On a toy buggy the free rear axle turns an upright mast. This part sits on the axle and drives the mast's gear.

- The axle is 4 mm round. A soft bush holds the part to it by a spigot 7.0 mm round with flats 5.8 mm apart, 5.4 mm long. Its shoulder adds 7 mm beside the part.
- The nylon gear has 15 teeth, module 0.8, 14.5 degree flanks, tip radius 7.28 mm and root radius 4.88 mm.
- The axes cross at 90 degrees, nominally 12.7 mm apart. A child's build may leave 12.5 to 13.2 mm, and it must run without adjustment.
- One mast turn takes 15 axle turns. The mast must not drive the axle.
- Bracket legs stand 38 mm apart on the axle.
- A twisted mast pushes along the axle with up to 13 N.
- 50,000 a year.

Fifteen axle turns to one mast turn means a single-start worm with a lead of π x 0.8 = 2.51 mm. At its pitch radius of 6.7 mm the lead angle is 3.4 degrees, shallow enough that the mast can't drive it.

The uncertain distance sets the depth. With a tip radius of 7.3 mm and a root of 4.9 mm, the tips clear the roots by 0.3 mm at 12.5 mm, and the teeth overlap by 1.4 mm at 13.2 mm. The thread is 0.4 mm wide at its crest and 1.6 mm at its foot, to take the 13 N.

At 15 mm long it has about six turns, and with the bush's shoulder fills 22 of the 38 mm. Both ends of the thread run out in a cone.

The socket is 0.2 mm tight on the spigot, and the rest of the bore clears the axle by 0.2 mm. Acetal slides well on nylon. The mould splits along the axis.

The model, in CadQuery:

```python
"""Worm. One start, right hand; the bush goes in at +z."""

import math
import cadquery as cq

SHAFT_D = 4
GRIP = 0.2
PLAY = 0.2  # running clearance of a moulded bore, on the diameter
LEAD_IN = 0.3
SPIGOT_D, SPIGOT_AF, SPIGOT_L = 7, 5.8, 5.4
WORM_MODULE = 0.8
WORM_ANGLE = 14.5
WORM_L, WORM_TIP, WORM_ROOT, WORM_CREST = 15, 7.3, 4.9, 0.4  # length, radii, width of the thread's crest
WORM_LEAD = math.pi * WORM_MODULE  # lead angle 3.4 degrees


def tan(degrees):
    return math.tan(math.radians(degrees))


def level(z):
    return cq.Workplane("XY", origin=(0, 0, z))


def spigot_section(z, less=0.0):
    r, x = (SPIGOT_D - less) / 2, (SPIGOT_AF - less) / 2
    y = math.sqrt(r**2 - x**2)
    return (
        level(z)
        .moveTo(x, -y)
        .lineTo(x, y)
        .threePointArc((0, r), (-x, y))
        .lineTo(-x, -y)
        .threePointArc((0, -r), (x, -y))
        .close()
    )


def plain_bore(d, z0, z1, lead_in=LEAD_IN):
    """The room of a round bore with a lead-in at both ends."""
    return (
        cq.Workplane("XZ")
        .polyline([(0, z0), (d / 2 + lead_in, z0), (d / 2, z0 + lead_in), (d / 2, z1 - lead_in), (d / 2 + lead_in, z1), (0, z1)])
        .close()
        .revolve(360, (0, 0), (0, 1))
    )


def socket(z, depth):
    """The room that grips a drive bush's spigot, from z down, with a lead-in."""
    mouth = spigot_section(z, GRIP - 2 * LEAD_IN).val()
    throat = spigot_section(z - 1.5 * LEAD_IN, GRIP + LEAD_IN).val()
    return spigot_section(z, GRIP).extrude(-depth).union(cq.Solid.makeLoft([mouth, throat], True))


tip, root = WORM_TIP, WORM_ROOT
half = lambda r: (WORM_LEAD - WORM_CREST) / 2 - (tip - r) * tan(WORM_ANGLE)  # of the groove
turns = math.ceil(WORM_L / 2 / WORM_LEAD) + 1

# the thread runs out in a cone at each end
end, run_out = WORM_L / 2, WORM_LEAD / 2
worm = (
    cq.Workplane(cq.Plane(origin=(0, 0, 0), xDir=(1, 1, 0), normal=(1, -1, 0)))
    .polyline([(0, -end), (root - 0.2, -end), (tip, run_out - end), (tip, end - run_out), (root - 0.2, end), (0, end)])
    .close()
    .revolve(360, (0, 0), (0, 1))
)

path = cq.Wire.makeHelix(WORM_LEAD, WORM_LEAD, (tip + root) / 2)
groove = (
    cq.Workplane("XZ")
    .polyline([(root, -half(root)), (tip + 0.2, -half(tip + 0.2)), (tip + 0.2, half(tip + 0.2)), (root, half(root))])
    .close()
    .sweep(cq.Workplane(obj=path), isFrenet=True)
)
for k in range(-turns, turns):
    worm = worm.cut(groove.translate((0, 0, k * WORM_LEAD)))

worm = worm.cut(socket(WORM_L / 2, SPIGOT_L + PLAY))
worm = worm.cut(plain_bore(SHAFT_D + PLAY, -WORM_L / 2, WORM_L / 2))

result = worm
```
